We need the upright member at the hinged edge of an oven door. Heights are from the door's lower edge, insets from its outer edge. The door is 609 mm high; the member fills the 29 mm between front panel and inner face.

- Outer edge, 4.2 mm screws 15 mm behind the front panel: door sill at heights 13 and 39, rack link's eye at 69 and 95, hinge cap at 521 and 581.
- Front: a handle screw, M5, at height 582, inset 32, driven from inside; its head is 9.5 mm.
- Inner face: a pane bedded on a strip at insets 33 to 43; clip screws at height 30, inset 37, and height 488, inset 21.5.
- All but the handle's are 4.2 mm tapping screws, which bite in spring nuts behind the sheet. A 2 mm plate inside the member backs the sill's and the eye's.
- The panel has a raised key at each upright edge, 14 × 40 mm and 2 high, at height 50, inset 23. It must stop a wrong or inverted member.

Cooling air enters at this edge. 150 N on the open door pulls about 90 N at the cap. 60,000 a year.

A channel suits a member that is screwed from three sides. It is 0.8 mm DC01, blanked with all its openings, bent, welded to the panel and enamelled with the door.

The web is 29 mm deep, to fill the door. The front flange is 42 mm wide for welding to the panel; the inner one is 45 mm, so the pane's strip, which ends at 43, lies wholly on it. The channel stops 3 mm short of the door's lower edge and 2 mm short of the top.

A 43 × 17 mm slot in the front flange drops over the panel's key. Upside down or on the other edge, the flange would ride on the key and stand 2 mm off, which shows before welding.

The handle's screw passes a 5.5 mm hole in front, and goes in through a 12 mm hole in the inner flange that clears its head. Three slots of 54 × 5 mm in the web let in cooling air.

The part in CadQuery (millimetres):

```python
"""Hinge stile, upright. The door's lower edge lies at z = 261, its outer edge at x = 375, and its front faces -y."""

import cadquery as cq

FRAME_T = 0.8
CLEAR = 4.8
M5_CLEAR = 5.5
HINGE_Y = -27
DOOR_HALF = 375
DOOR_Z = (261, 870)
DOOR_Y = (-13, -42)
STILE_W = 45
HEADER_Z = 766
PANE_HALF = 344
PANE_Z = (300, HEADER_Z - 2)
PANE_REACH = 9
STILE_KEY_W = 14
STILE_KEY_L = 40
STILE_KEY_X = 352
STILE_KEY_Z = 311
STILE_KEY_ROOM = 3
STILE_PLATE_Z = 315
STILE_PLATE_HOLES = [STILE_PLATE_Z + z for z in (-41, -15, 15, 41)]  # two for the sill, and two for the link's eye
HANDLE_Z = 843
HANDLE_X = 343

PANE_CLIPS = [(PANE_HALF - 6, PANE_Z[0] - PANE_REACH), (PANE_HALF + PANE_REACH + 0.5, PANE_Z[1] - 15)]  # one under the inner pane, and one at its side
DOOR_NUTS = [(HINGE_Y, z) for z in (782, 842, *STILE_PLATE_HOLES)]

vents = ((665, 54), (585, 54), (484, 54))

# Bent channel, open towards the door's middle
x = DOOR_HALF - STILE_W
bottom, top = DOOR_Z[0] + 3, DOOR_Z[1] - 2
inside = 1
outside = inside + FRAME_T
channel = (
    cq.Workplane("XY", origin=(0, 0, bottom))
    .moveTo(x + 3, DOOR_Y[1])
    .lineTo(DOOR_HALF - outside, DOOR_Y[1])
    .tangentArcPoint((outside, outside))
    .lineTo(DOOR_HALF, DOOR_Y[0] - outside)
    .tangentArcPoint((-outside, outside))
    .lineTo(x, DOOR_Y[0])
    .lineTo(x, DOOR_Y[0] - FRAME_T)
    .lineTo(DOOR_HALF - outside, DOOR_Y[0] - FRAME_T)
    .tangentArcPoint((inside, -inside))
    .lineTo(DOOR_HALF - FRAME_T, DOOR_Y[1] + outside)
    .tangentArcPoint((-inside, -inside))
    .lineTo(x + 3, DOOR_Y[1] + FRAME_T)
    .close()
    .extrude(top - bottom)
)

# Rear flange: pane clips and access to the handle screw
rear_cuts = (
    cq.Workplane("XZ", origin=(0, DOOR_Y[0], 0))
    .pushPoints(PANE_CLIPS).circle(CLEAR / 2)
    .pushPoints([(HANDLE_X, HANDLE_Z)]).circle(12 / 2)
    .extrude(3, both=True)
)

# Front flange: handle screw and key slot
front_cuts = (
    cq.Workplane("XZ", origin=(0, DOOR_Y[1], 0))
    .pushPoints([(HANDLE_X, HANDLE_Z)]).circle(M5_CLEAR / 2)
    .pushPoints([(STILE_KEY_X, STILE_KEY_Z)])
    .slot2D(STILE_KEY_L + STILE_KEY_ROOM, STILE_KEY_W + STILE_KEY_ROOM, 90)
    .extrude(3, both=True)
)

# Hinge side: screws and vents
side_cuts = cq.Workplane("YZ", origin=(DOOR_HALF, 0, 0)).pushPoints(DOOR_NUTS).circle(CLEAR / 2)
for z, length in vents:
    side_cuts = side_cuts.pushPoints([(HINGE_Y, z)]).slot2D(length, 5, 90)
side_cuts = side_cuts.extrude(3, both=True)

result = channel.cut(rear_cuts).cut(front_cuts).cut(side_cuts)
```
